- Two of these couple a ripcord's pinion to a ratchet wheel round it in a toy. They must take hold in a pull, and let the wheel spin on when the cord stops.
- Datum: the common upright axis.
- Carrier, turned by the cord: a 1.6 mm pin for each pawl at radius 4.7 mm. Behind each pin is a solid abutment, hollowed to a radius of 1.9 mm about the pin's centre. Central hub 5.2 mm across.
- Ratchet wheel: six inward teeth, tips at radius 7.3 mm, roots at 8.8 mm, with ramps on their backs.
- Height between carrier and wheel: 2.6 mm.
- A hard pull puts 281 N mm through the pair, at up to 790 rpm.
- 100,000 a year, fitted by children.

I want no spring, because a child would lose it. The carrier's own spin throws the pawl outward, and the ratchet's ramps push it back once the wheel overtakes. A very slow pull may fail to throw it; that needs a test.

Folded, the tip lies at radius 7.0 mm, 0.3 mm inside the ratchet's teeth, and the heel rests on the hub along a matching curve. Swung out by 32 degrees, the tip reaches the tooth roots.

Swung out, the pawl's flank meets the tooth's inner edge at radius 7.3 mm, so each pawl carries 281 / (2 × 7.3) = 19 N round the axis. It stands aslant to that force, which wedges its tip against the tooth root with about 19 N more. Together they press the eye back with about 31 N. A 1.6 mm plastic pin should not take that. The eye is 3.7 mm outside with a 1.9 mm hole, so it touches the abutment before the pin, and the pawl works as a strut. Even if its 0.7 × 2.4 mm tip took all 31 N, it would see about 18 MPa, and acetal yields at some 60 MPa.

It is a flat acetal moulding, 2.4 mm thick, and slides between its neighbours with 0.1 mm on each face.

CAD program (FreeCAD, mm):

```python
"""Pawl, folded. The origin is the pin's centre on the underside, with Z up; the common axis stands at X = -4.7."""

import math
import FreeCAD as App
import Part
from FreeCAD import Vector

PLAY = 0.2  # across a running or slip fit
GAP = 0.1  # between faces that pass each other


def polar(r, angle):
    return Vector(r * math.cos(math.radians(angle)), r * math.sin(math.radians(angle)), 0)


CLUTCH_HUB = 5.2
PAWL_R = 4.7
PAWL_PIN = 1.6
PAWL_EYE = 3.7
PAWL_H = 2.4
PAWL_TIP, PAWL_HEEL = [(7, 52), (6.5, 56)], (32, 62)  # the tip as radius and angle; the arc that lies on the hub

heel_r = CLUTCH_HUB / 2 + 0.02
points = [polar(heel_r, PAWL_HEEL[0]), polar(PAWL_R - PAWL_EYE / 2 + 0.2, 4), polar(PAWL_R + PAWL_EYE / 2 - 0.2, 4),
          polar(*PAWL_TIP[0]), polar(*PAWL_TIP[1]), polar(heel_r, PAWL_HEEL[1])]
heel = Part.Arc(points[-1], polar(heel_r, sum(PAWL_HEEL) / 2), points[0]).toShape()
outline = Part.Wire(Part.makePolygon(points).Edges + [heel])
outline.translate(Vector(-PAWL_R, 0, 0))

pawl = Part.Face(outline).extrude(Vector(0, 0, PAWL_H))
pawl = pawl.fuse(Part.makeCylinder(PAWL_EYE / 2, PAWL_H))
pawl = pawl.cut(Part.makeCylinder((PAWL_PIN + PLAY + GAP) / 2, PAWL_H))

result = pawl.removeSplitter()
Part.show(result)
```
